- First reduction gear in a small robot's wheel drive; it must pass motion on at 4:1 in each of its two meshes.
- Datum: motor face z=0, on this gear's own axis; mm.
- It turns on a fixed steel pin Ø2. A boss Ø3.9 ends at z 3.0; the lid's face is at z 13.4.
- Driver: acetal pinion, 10 teeth, module 0.5, 20°, shift +0.4, z 2.7–6.3, centre 12.5 away.
- Driven: acetal wheel, 40 teeth, module 0.5, shift −0.4, z 6.5–9.3, centre 12.5 away on the opposite side. Under it a boss Ø3.9 rises to z 6.4.
- Motor: 6,000 rpm, 1 mN m running, 1.8 at the current limit.
- Life 900 hours, lightly greased, indoors.
- 200,000 a year.

Both mates are acetal, so this gear is nylon, PA6: unlike plastics wear each other less. Injection moulding forms the wheel and its pinion as one piece.

The centre distances and the ratio give 40 teeth on the wheel and 10 on the pinion. The wheel is shifted by −0.4 and the pinion by +0.4, which keeps the small pinion's roots thick. The wheel's tips, at radius 10.3, pass the neighbouring boss with 0.25 mm to spare.

The wheel is 2.8 mm wide, from z 3.1 to 5.9, and the pinion runs to 9.6, beyond its mate's face. At the current limit the pinion carries 7.2 / 2.5 = 2.9 N. Over 2.8 mm of face, with a form factor of 0.3, its roots see about 7 MPa.

A slim hub goes on to z 13.2, so the lid limits end play and the 2.1 mm bore guides the gear over 10 mm. The gate lies on the wheel's free face, outside the boss that takes thrust.

CAD program (CadQuery, mm):

```python
"""First gear."""

import math
import cadquery as cq

DRAFT = 0.6
MODULE, PRESSURE, SHIFT, BACKLASH = 0.5, 20, 0.4, 0.08
PINION_TEETH = 10
STAGE_TEETH = 40
PIN_D = 2
GEAR_BORE = PIN_D + 0.1
CASE_DEPTH = 13.4
GEAR_HUB_D = 3.9
END_PLAY = 0.2


def lean(height, draft=DRAFT):
    """What a drafted face moves over a height."""
    return abs(height) * math.tan(math.radians(draft))


def polar(r, angle):
    return r * math.cos(math.radians(angle)), r * math.sin(math.radians(angle))


def teeth(count, z0, z1):
    """Involute teeth. A pinion has a tooth toward +x, a wheel a gap toward -x."""
    pinion, angle = count == PINION_TEETH, math.radians(PRESSURE)
    shift, pitch = SHIFT if pinion else -SHIFT, MODULE * count / 2
    base, root = pitch * math.cos(angle), pitch - MODULE * (1.25 - shift)
    tip = pitch + MODULE * (1 + shift - 0.1 * pinion)
    thick = MODULE * (math.pi / 2 + 2 * shift * math.tan(angle)) - BACKLASH * (not pinion)
    involute = lambda a: math.tan(a) - a
    half = lambda r: math.degrees(thick / (2 * pitch) + involute(angle) - involute(math.acos(min(1, base / r))))
    foot, step = base if pinion else root, 360 / count
    start = 0 if pinion else 180 + step / 2
    profile = cq.Workplane("XY", origin=(0, 0, z0)).moveTo(*polar(foot, start - half(foot)))
    for k in range(count):
        a = start + k * step
        rise, fall = ([polar(r, a + way * half(r)) for r in (foot, (foot + tip) / 2, tip)] for way in (-1, 1))
        profile = (
            profile.threePointArc(rise[1], rise[2])
            .lineTo(*fall[2])
            .threePointArc(fall[1], fall[0])
        )
        if pinion:
            profile = profile.lineTo(*polar(root, a + half(foot))).lineTo(*polar(root, a + step - half(foot)))
        if k < count - 1:
            profile = profile.lineTo(*polar(foot, a + step - half(foot)))
    return profile.close().extrude(z1 - z0)


def turn(points):
    """An (r, z) outline revolved about the z axis."""
    return cq.Workplane("XZ").polyline(points).close().revolve(360, (0, 0, 0), (0, 1, 0))


GEAR_TOP = CASE_DEPTH - END_PLAY
FIRST_WHEEL = (3.1, 5.9)
SECOND_WHEEL = (6.5, 9.3)
hub = (FIRST_WHEEL[0], GEAR_TOP)
wheel = FIRST_WHEEL
pinion = (FIRST_WHEEL[1], SECOND_WHEEL[1] + 0.3)
lead = 0.2

post = turn([
    (0, wheel[1]),
    (GEAR_HUB_D / 2, wheel[1]),
    (GEAR_HUB_D / 2 - lean(hub[1] - wheel[1]), hub[1]),
    (0, hub[1]),
])
bore = turn([
    (0, hub[0]),
    (GEAR_BORE / 2 + lead, hub[0]),
    (GEAR_BORE / 2, hub[0] + lead),
    (GEAR_BORE / 2, hub[1]),
    (0, hub[1]),
])

result = (
    post
    .union(teeth(PINION_TEETH, *pinion))
    .union(teeth(STAGE_TEETH, *wheel))
    .cut(bore)
)
```
